Guides and seals the rod where it leaves an air cylinder. Datum: the head's front face.
- Rod: 25.4 mm nominal, hard chromed, sliding at up to 500 mm/s and free to turn.
- Behind the datum: a 41.28 mm bore in the head. An air drilling opens at 17.0, and a cushion sleeve comes forward to 16.5.
- Ahead of it: a 12.7 mm plate with a 38.1 mm bore, and a recess 51.2 mm across and 4.71 deep facing the head. This plate must hold the gland tight.
- The front end locates the cylinder in its machine: 38.02 to 38.07 mm across, ending at 19.05.
- Air behind reaches 17.2 bar; dust in front.
- Fitters must be able to pull it with hand tools to change seals.
- 300 a year.

Bearing, seals and pilot share one axis, so the gland is a single turned piece. Bearing bronze runs well against hard chrome and needs no separate bush.

The flange is 50.8 mm across and 4.75 thick, 0.04 more than its recess, so the plate nips it. The 41.22 mm spigot ends at 15.9, which clears the sleeve by 0.6 mm and leaves the air drilling open. It carries an O-ring.

Seen from the front, the rod meets a wiper groove against dust, then a groove for a U-cup, then a plain bearing land about 22 mm long. Both grooves are 33.3 mm across and leave 2.4 mm of wall under the 38.05 mm nose. Spigot, bearing bore and seal grooves are cut in one chucking.

A groove 2 mm wide and 2 mm deep round the flange takes two screwdrivers, which lever the gland out.

The part in CadQuery (millimetres):

```python
"""Gland."""

from math import radians, tan
import cadquery as cq

inch = 25.4
edge_break, small_break = 0.5, 0.3
cord_depth, cord_width = 1.4, 2.4
lead_angle = 30
gland_seat_d = 1.625 * inch
gland_d = 38.05  # NFPA pilot, 1.497 to 1.499 in
spigot_d = gland_seat_d - 0.05  # too large for the plate's bore, so the gland fits one way round only
gland_nose, gland_spigot = 3 / 4 * inch, 5 / 8 * inch
flange_d, flange_t = 2 * inch, 4.75
pry_groove_d, pry_groove_w = flange_d - 4, 2
pry_groove_at = -(flange_t + pry_groove_w) / 2
gland_groove_d, gland_groove_at = gland_seat_d - 2 * cord_depth, 5
gland_lead = 1
rod_bore = inch
gland_mouth_d = 29.4
rod_groove_d = 33.3
wiper_at, wiper_groove_w = -17.5, 3.2
rod_seal_at, rod_seal_groove_w = -11.8, 4.8


def half_section(*corners):
    """Half of a round piece's section, from (diameter, z) corners."""
    return cq.Workplane("XZ").polyline([(d / 2, z) for d, z in corners]).close()


def ring(inner, outer, z, width):
    section = half_section((inner, z), (outer, z), (outer, z + width), (inner, z + width))
    return section.revolve(360, (0, 0, 0), (0, 1, 0))


def rim(part, d, z):
    """The round edges of diameter d that lie at height z."""
    return [e for e in part.edges("%CIRCLE").vals() if abs(2 * e.radius() - d) < 0.01 and abs(e.Center().z - z) < 0.01]


def flare(length, angle):
    """What a cone of that half angle gains in diameter over its length."""
    return 2 * length * tan(radians(angle))


gland = half_section(
    (rod_bore, -gland_nose), (gland_d, -gland_nose), (gland_d, -flange_t), (flange_d, -flange_t),
    (flange_d, 0), (spigot_d, 0), (spigot_d, gland_spigot - gland_lead),
    (spigot_d - flare(gland_lead, lead_angle), gland_spigot), (rod_bore, gland_spigot),
).revolve(360, (0, 0, 0), (0, 1, 0))
# Two screwdrivers in the flange's groove lever the gland out for a change of seals
gland = gland.cut(ring(pry_groove_d, flange_d, pry_groove_at, pry_groove_w))
gland = gland.cut(ring(gland_groove_d, flange_d, gland_groove_at, cord_width))
# From the front: mouth, wiper groove, rod seal groove, then the bearing land
gland = gland.cut(ring(0, gland_mouth_d, -gland_nose, gland_nose + wiper_at))
gland = gland.cut(ring(0, rod_groove_d, wiper_at, wiper_groove_w))
gland = gland.cut(ring(0, rod_groove_d, rod_seal_at, rod_seal_groove_w))
gland = gland.newObject(rim(gland, gland_d, -gland_nose) + rim(gland, rod_bore, gland_spigot)).chamfer(edge_break)
gland = gland.newObject(rim(gland, flange_d, 0) + rim(gland, flange_d, -flange_t)).chamfer(small_break)

result = gland
```
